This is the flexing gear of a strain wave reducer, held at one end and bent at the other. Heights count from its rear face.

- A 50 mm ball bearing, 8 mm wide, sits inside at 25.2, on an oval cam. It pushes the wall 0.3 mm out and in, twice a turn, at 2,000 rpm for 5,000 hours.
- A rigid ring of 162 teeth, 51.69 mm across the tips, surrounds it from 19 to 29. Tooth difference: two.
- A 52.6 mm bore turns round it from 4.8 to 18.5.
- The 90 mm fixed ring seats on it at height 3, with a 72 mm recess 1.5 mm deep. Twelve M3 bolts pass on an 84 mm circle, and four M3 screws 15° from a bolt.
- The customer's 70 mm spigot enters 2 mm from behind.
- Torque: 34 N·m rated, 74 peak, 127 momentary.
- Hardening comes only before delivery or after cutting.
- 12,000 a year.

It must bend 1.2 billion times, so the wall has to be thin and the steel strong. 42CrMo4 is forged as a thick hat and arrives hardened, because hardening cut teeth would distort them. It's then turned thin, hobbed, peened and ground, all while round.

The tube is 0.25 mm thick. At 127 N·m its shear is 127,000 / (2π × 25.1² × 0.25) = 128 MPa. A 1.5 mm outside bend leads to a diaphragm that thins to 0.2 mm, since it warps with every wave. The 3 mm brim takes the bolts, and a ground spigot centres it.

There are 160 stub teeth, 0.47 mm high, on a rim of about 0.4 mm. The tube cones about the diaphragm, so the movement is larger at the mouth; the teeth sink toward it to match. The weak point is the tooth roots: I estimate a fatigue factor of 1.7 at rated torque but only about 1.0 at peak, so that needs an endurance test.

The part in CadQuery (millimetres):

```python
"""Flexspline. Drawn free and round, as it is cut, so the oval bearing stands WAVE into its wall on the long axis.

In the unit the wall over the balls springs out by that much there, which puts the teeth 0.35 deep into
mesh, and in by as much on the short axis, where the tips pass each other by 0.25 (0.11 at their rear end)."""

import math
import cadquery as cq

BRIM_FACE = 3
SPLINE_FACE = 29
CAM_FACE = 29.2
EDGE = 0.5  # chamfer of the outside edges
LEAD = 0.3  # lead-in of pilots and bores
SINK = 0.2  # chamfer of the holes
PILOT_PLAY = 0.005  # on the diameter: the spigot is ground to its gauged bore, so the brim is 0.0025 off centre at most
BOLT_HOLE, SCREW_HOLE = 3.5, 3.4
FLEX_TEETH = 160
WAVE = 0.3  # how far the cam bends the rings out on its long axis and in on its short one; a little low, which widens the mesh
MODULE, PRESSURE_ANGLE, SHIFT = 0.3, 25, 6  # of the hob, which leaves a true involute on the upper 0.2 of the tooth
TOOTH_H, ROOT_FILLET = 0.47, 0.2
TIP_CLEARANCE = 0.12
TEETH_FROM, TAPER_FROM, REAR_TAPER = 19, 20, 0.72
FLEX_ROOT_R = MODULE * (FLEX_TEETH / 2 + SHIFT - 1.25)
FLEX_TIP_R = FLEX_ROOT_R + TOOTH_H
OUTER_D, OUTER_PCD, OUTER_BOLTS = 90, 84, 12
BRIM_SCREWS, BRIM_SCREW_ANGLE = 4, 15
BRIM_PILOT_D = 72
FLEX_BORE = 50  # drawn round, though the fitted cam springs it oval
TOOTH_BEVEL = (0.4, 0.6)  # across and along
FLEX_LEAD = 0.1  # all that the thin rim allows
BRIM_BORE = 70  # H7, for the buyer's flange
DIAPHRAGM_FACE, DIAPHRAGM_T, DIAPHRAGM_THINNEST = 4.2, 0.25, 0.2  # thin, as the wave warps it twice a turn
TUBE_WALL, BEND_R, BLEND_R = 0.25, 1.5, 0.8  # the bend sees 220 MPa, reversed; hardened and peened it endures 450
RAMP = 1.5  # from the tube up to the tips of the teeth
TUBE_FROM = DIAPHRAGM_FACE + BEND_R
BEARING_W = 8
BALL_Z = CAM_FACE - BEARING_W / 2


def flank_angle(radius):
    """The slope of the flexspline's involute at that radius, in radians."""
    return math.acos(MODULE * FLEX_TEETH / 2 * math.cos(math.radians(PRESSURE_ANGLE)) / radius)


def tooth_half(radius):
    """Half the thickness of a flexspline tooth at that radius."""
    hob, here = math.radians(PRESSURE_ANGLE), flank_angle(radius)
    return radius * ((math.pi / 2 + 2 * SHIFT * math.tan(hob)) / FLEX_TEETH + math.tan(hob) - hob - math.tan(here) + here)


def taper(z):
    """How far the flexspline's teeth stand out from their size over the balls. The tube cones about its diaphragm, so the wave
    grows toward the mouth, and the teeth sink by as much. Behind the balls they rise less, as they mesh beside the long axis there."""
    coning = WAVE * (BALL_Z - max(z, TAPER_FROM)) / (BALL_Z - DIAPHRAGM_FACE)
    return min(coning, REAR_TAPER * coning)


def tooth_tips():
    """The line of the flexspline's tips, from the ramp to the bevel."""
    return [(FLEX_TIP_R + taper(z), z) for z in (TEETH_FROM, TAPER_FROM, BALL_Z, SPLINE_FACE - TOOTH_BEVEL[1])]


def tooth_gap():
    """What the hob takes from between two teeth of the flexspline: straight at the rear, sinking toward the mouth."""
    root, tip = ((r, math.pi * r / FLEX_TEETH - tooth_half(r)) for r in (FLEX_ROOT_R, FLEX_TIP_R + TIP_CLEARANCE))
    stations = (TEETH_FROM - RAMP, TAPER_FROM, BALL_Z, CAM_FACE)
    section = (
        cq.Sketch()
        .polygon([(tip[0], -tip[1]), tip, root, (root[0], -root[1]), (tip[0], -tip[1])])
        .vertices("<X")
        .fillet(ROOT_FILLET)
        .reset()
        .faces()
        .val()
    )
    pieces = []
    for start, end in zip(stations, stations[1:]):
        slant = cq.Vector(taper(end) - taper(start), 0, end - start)
        face = section.moved(cq.Location(cq.Vector(taper(start), 0, start)))
        pieces.append(cq.Solid.extrudeLinear(face, slant))
    return pieces[0].fuse(*pieces[1:])


rim, pilot, recess = OUTER_D / 2, (BRIM_PILOT_D - PILOT_PLAY) / 2, BRIM_BORE / 2
inside, outside, back = FLEX_BORE / 2, FLEX_BORE / 2 + TUBE_WALL, DIAPHRAGM_FACE - DIAPHRAGM_T
heel, blend = (inside + TUBE_FROM - back, back), (recess - BLEND_R, back)
gap = tooth_gap()

flexspline = (
    cq.Workplane("XZ")
    .polyline([
        (recess, back - BLEND_R),
        (recess, LEAD),
        (recess + LEAD, 0),
        (rim - EDGE, 0),
        (rim, EDGE),
        (rim, BRIM_FACE - LEAD),
        (rim - LEAD, BRIM_FACE),
        (pilot, BRIM_FACE),
        (pilot, DIAPHRAGM_FACE - LEAD),
        (pilot - LEAD, DIAPHRAGM_FACE),
        (outside + BEND_R, DIAPHRAGM_FACE),
    ])
    .radiusArc((outside, TUBE_FROM), BEND_R)
    .polyline([
        (outside, TEETH_FROM - RAMP),
        *tooth_tips(),
        (FLEX_TIP_R - TOOTH_BEVEL[0], SPLINE_FACE),
        (inside + FLEX_LEAD, SPLINE_FACE),
        (inside, SPLINE_FACE - FLEX_LEAD),
        (inside, TUBE_FROM),
    ], includeCurrent=True)
    .radiusArc(heel, back - TUBE_FROM)
    .threePointArc(((heel[0] + blend[0]) / 2, DIAPHRAGM_FACE - DIAPHRAGM_THINNEST), blend)  # thinnest between the two bends
    .radiusArc((recess, back - BLEND_R), BLEND_R)
    .close()
    .revolve(360, (0, 0, 0), (0, 1, 0))
)

# seen from below, the angles run the other way
for count, angle, diameter in ((OUTER_BOLTS, 0, BOLT_HOLE), (BRIM_SCREWS, BRIM_SCREW_ANGLE, SCREW_HOLE)):
    flexspline = (
        flexspline.faces("<Z")
        .workplane(origin=(0, 0, 0))
        .polarArray(OUTER_PCD / 2, -angle, 360, count)
        .cskHole(diameter, diameter + 2 * SINK, 90)
    )

gaps = cq.Workplane("XY").polarArray(0, 0, 360, FLEX_TEETH).eachpoint(lambda place: gap.moved(place))
result = flexspline.cut(gaps)
```
